- Gives a hand-turned valve its two hard stops, 60° apart, and holds its position switch.
- Datum: front face, against a 40 mm housing. Angles run anticlockwise from the right, seen from behind.
- Rotor: a 23 mm head with a hardened 3 mm radial pin, 2.5 mm behind the datum and reaching 15.5 mm radius. It stops at 60° and 120°.
- Next ring: seats 9.5 mm behind the datum, with a spigot 24.3 mm across and 4 mm long entering from behind.
- Two 2.5 x 16 mm dowels at 15.25 mm radius, 0° and 180°, locate both neighbours. They stay in this part.
- Three M4 screws pass at the same radius, 30°, 150° and 270°.
- Reed switch, 7.5 x 2.8 x 2.5 mm, leads outward: at 300°, within 1.2 mm of a magnet that ends at 11.3 mm radius, 1.3 mm behind the datum.
- Worst torque: 5 N m. Yearly need: 1,000.

Two stops and a switch fit in one ring, turned from 6061-T6, milled in one set-up and anodised black. Aluminium does not draw the magnet's field away from the reed, as magnetic steel would.

The pin swings in a window whose flanks lie parallel to it at each stop, so it lands along about 3 mm instead of on a corner. The force is 5,000 / 13.9 = 360 N. If the flank yields at 276 MPa, it flattens 360 / 3 / 276 = 0.43 mm wide, which is under 0.02 mm deep on a 3 mm pin.

The window reaches 17.5 mm radius and leaves 2.5 mm of wall. Its 1.6 mm corner rounds begin at 15.9 mm, beyond the pin's end. It is 4.5 mm deep, 0.5 mm past the pin.

The 24.5 mm bore clears the head by 0.75 mm all round and takes the spigot. The switch lies in a radial slot 3 mm wide and 2.6 mm deep. Dowel holes of 2.48 mm grip the pins. The torque puts 5,000 / 30.5 = 164 N on each, and the rotor pin's 360 N also pushes the ring sideways, 180 N on each. On the worse dowel the two lie 60° apart and add up to √(164² + 180² + 164 x 180) = 298 N. Over the hole's 2.5 x 9.5 mm that is 13 MPa, far below yield.

The model, in build123d:

```python
"""Stop ring."""

from math import cos, radians, sin
from build123d import *

M4_CLEAR = 4.5
DOWEL_PRESS = 2.48
RING_EDGE = 0.5
VALVE_D = 40
STOP_L = 9.5
BOLT_R = 15.25
BOLTS = (30, 150, 270)
MOUNTS = (0, 180)
BORE = 24.5
THROW, WINDOW_AT, WINDOW_R, WINDOW_DEPTH, WINDOW_CORNER = 60, 90, 17.5, 4.5, 1.6
REED_AT = 300
SLOT_W = 3
SLOT_DEPTH = 2.6
PIN_D = 3
BASE = (Align.CENTER, Align.CENTER, Align.MIN)


def polar(r, angle):
    return r * cos(radians(angle)), r * sin(radians(angle))


def circle_of(r, angles, z=0):
    return [Pos(*polar(r, a), z) for a in angles]


def rims(part, d):
    return part.edges().filter_by(GeomType.CIRCLE).filter_by(lambda e: abs(2 * e.radius - d) < 0.001).sort_by(Axis.Z)


def window_outline():
    """The window in which the rotor pin swings; its flanks are the two stops."""
    with BuildSketch() as window:
        with Locations(polar(-PIN_D / 2 / sin(radians(THROW / 2)), WINDOW_AT)):
            Polygon((0, 0), polar(VALVE_D, WINDOW_AT - THROW / 2), polar(VALVE_D, WINDOW_AT + THROW / 2), align=None)
        Circle(WINDOW_R, mode=Mode.INTERSECT)
        fillet(window.vertices().group_by(Axis.Y)[-1], WINDOW_CORNER)
    return window.sketch


with BuildPart() as ring:
    Cylinder(VALVE_D / 2, STOP_L, align=BASE)
    chamfer(rims(ring, VALVE_D), RING_EDGE)
    Hole(BORE / 2)
    extrude(window_outline(), WINDOW_DEPTH, dir=(0, 0, 1), mode=Mode.SUBTRACT)
    with Locations(Rot(Z=REED_AT) * Pos(BOLT_R, 0)):
        Box(VALVE_D / 2, SLOT_W, 2 * SLOT_DEPTH, mode=Mode.SUBTRACT)
    with Locations(*circle_of(BOLT_R, BOLTS)):
        Hole(M4_CLEAR / 2)
    with Locations(*circle_of(BOLT_R, MOUNTS)):
        Hole(DOWEL_PRESS / 2)

result = ring.part
```
